- The floor over which a banknote counter's notes, up to 160 mm wide, run past the sensors at up to 2.7 m/s. It must be earthed.
- Datum: the running surface, with y = 0 at the joint to the stacker deck; x from the middle, y rearward, z up.
- Side plates: inner faces at x = ±94; M3 screws arrive at (y, z) = (14, -10) and (74, -10).
- From below, at y = 27: a head nose, 60 x 11 mm, up to z = 0.65; two rollers at x = ±45, 14 mm across, 7 wide, axis at z = -6.15.
- A magnet holder, 63 x 8 mm at y = 41, and a glass, 66 x 9 x 1.5 mm at y = 53.5, both lie with their tops at z = -0.1.
- The sensor carrier hangs on 2.9 mm countersunk screws at (x, y) = (0, 13) and (±45, 59).
- The stacker deck starts at y = -0.8, 0.8 mm lower, and is screwed down at (±85, -7.5) onto seats at z = -7.5.

Earth, wear and several openings point to one stamping: 1.5 mm steel DC01, bent and painted, with threads and contact faces left bare. The sheet is as thick as the glass, so the glass needs only a 0.1 mm recess in the carrier below.

Flanges 16 mm deep at both sides carry tapped collars for the side screws and stiffen the floor. In front, two 10 mm fingers are joggled down 7.5 mm and tapped to hold the deck. The front edge ends at y = 0.6, 0.8 mm higher than the deck, so notes step down and meet no edge.

Each opening follows what comes through it, with 0.3 to 1 mm to spare beside it. The roller windows are longer, 15 mm. Countersinks 6 mm wide put the 5.5 mm screw heads 0.25 mm under the path.

It is punched from the running side, so that the burr lies below.

CAD program (FreeCAD, mm):

```python
"""Note guide."""

import FreeCAD as App
import Part
from FreeCAD import Vector

SIDES = (-1, 1)

SHEET = 1.5
BEND_R = 1.2
TAP = 3
COLLAR = 1.3
SINK_D = 6
SINK_HOLE = 3.8
INSIDE = 94
DECK_SCREWS, JOGGLE = [(side * 85, -7.5) for side in SIDES], 7.5
NIP_Y = 27
CORE_L = 10.8
SPACER_L = 7.2
TYRE_W = 7
FEED_X = [(k - 2.5) * (CORE_L + SPACER_L) for k in range(6)]
IDLER_X = FEED_X[-1]
IDLER_D = 14
GUIDE_FRONT = 0.6
GUIDE_L = 84
BEAM_Y = 53.5
HEAD_L = 60
HEAD_W = 14
BAR_SCREWS = [(0, 13), (-IDLER_X, 59), (IDLER_X, 59)]
MAGNET_Y = 41
MAGNET = (HEAD_L, 5, 3)
MAGNET_RIM = 1.5
GLASS = (66, 9, SHEET)
GUIDE_SCREWS = [(y, -10) for y in (14, 74)]


def window(places, length, width, r):
    """Rounded rectangles through the top sheet, centred on the places."""
    block = Part.makeBox(length, width, SHEET, Vector(-length / 2, -width / 2, -SHEET))
    block = block.makeFillet(r, [e for e in block.Edges if e.BoundBox.ZLength > 1])
    return [block.translated(Vector(x, y, 0)) for x, y in places]


def channel(half_width, top, r):
    """A block from the foot of the side walls to the top, rounded along its upper edges."""
    block = Part.makeBox(
        2 * half_width, GUIDE_L - start, top + 16, Vector(-half_width, start, -16)
    )
    edges = [
        e for e in block.Edges if e.BoundBox.YLength > 1 and e.BoundBox.ZMin > top - 0.1
    ]
    return block.makeFillet(r, edges)


def edges_at(shape, points):
    """The edges whose midpoints are the given points."""
    return [
        e for e in shape.Edges if any((e.CenterOfMass - p).Length < 0.01 for p in points)
    ]


start, outer = 4.5, BEND_R + SHEET
part = channel(INSIDE, 0, outer).cut(channel(INSIDE - SHEET, -SHEET, BEND_R))

lip = Part.makeBox(
    2 * 77, start + 2 - GUIDE_FRONT, SHEET, Vector(-77, GUIDE_FRONT, -SHEET)
)
lip = lip.makeFillet(
    1,
    [
        e
        for e in lip.Edges
        if e.BoundBox.ZLength > 1 and e.BoundBox.YMax < GUIDE_FRONT + 0.1
    ],
)
part = part.fuse(lip)

for x, y in DECK_SCREWS:  # fingers that carry the deck
    profile = [
        (start, 0),
        (0, 0),
        (0, -JOGGLE),
        (y - 5, -JOGGLE),
        (y - 5, -JOGGLE - SHEET),
        (SHEET, -JOGGLE - SHEET),
        (SHEET, -SHEET),
        (start, -SHEET),
        (start, 0),
    ]
    wire = Part.makePolygon([Vector(x - 5, py, pz) for py, pz in profile])
    finger = Part.Face(wire).extrude(Vector(10, 0, 0))
    finger = finger.makeFillet(
        outer, edges_at(finger, [Vector(x, 0, 0), Vector(x, SHEET, -JOGGLE - SHEET)])
    )
    finger = finger.makeFillet(
        BEND_R, edges_at(finger, [Vector(x, 0, -JOGGLE), Vector(x, SHEET, -SHEET)])
    )
    part = part.fuse(finger)

magnet_gap = 2 * (MAGNET_RIM + 0.3)
part = part.cut(
    window([(0, NIP_Y)], HEAD_L + 2, HEAD_W - 2, 1)
    + window([(side * IDLER_X, NIP_Y) for side in SIDES], TYRE_W + 2, IDLER_D + 1, 1)
    + window([(0, MAGNET_Y)], MAGNET[0] + magnet_gap, MAGNET[1] + magnet_gap, 1)
    + window([(0, BEAM_Y)], GLASS[0] + 1, GLASS[1] + 1, 0.75)
)

down = Vector(0, 0, -1)
for x, y in BAR_SCREWS:
    top = Vector(x, y, 0)
    part = part.cut(Part.makeCylinder(SINK_HOLE / 2, SHEET, top, down))
    part = part.cut(Part.makeCone(SINK_D / 2, 0, SINK_D / 2, top, down))

# tapped collars under the deck screws
for x, y in DECK_SCREWS:
    part = part.fuse(
        Part.makeCylinder(
            (TAP + SHEET) / 2,
            SHEET / 2 + COLLAR,
            Vector(x, y, -JOGGLE - SHEET / 2),
            down,
        )
    ).cut(Part.makeCylinder(TAP / 2, SHEET + COLLAR, Vector(x, y, -JOGGLE), down))

# tapped collars inside the side walls
for side in SIDES:
    inward = Vector(-side, 0, 0)
    for y, z in GUIDE_SCREWS:
        part = part.fuse(
            Part.makeCylinder(
                (TAP + SHEET) / 2,
                SHEET / 2 + COLLAR,
                Vector(side * (INSIDE - SHEET / 2), y, z),
                inward,
            )
        ).cut(
            Part.makeCylinder(
                TAP / 2, SHEET + COLLAR, Vector(side * INSIDE, y, z), inward
            )
        )

result = part.removeSplitter()
Part.show(result)
```
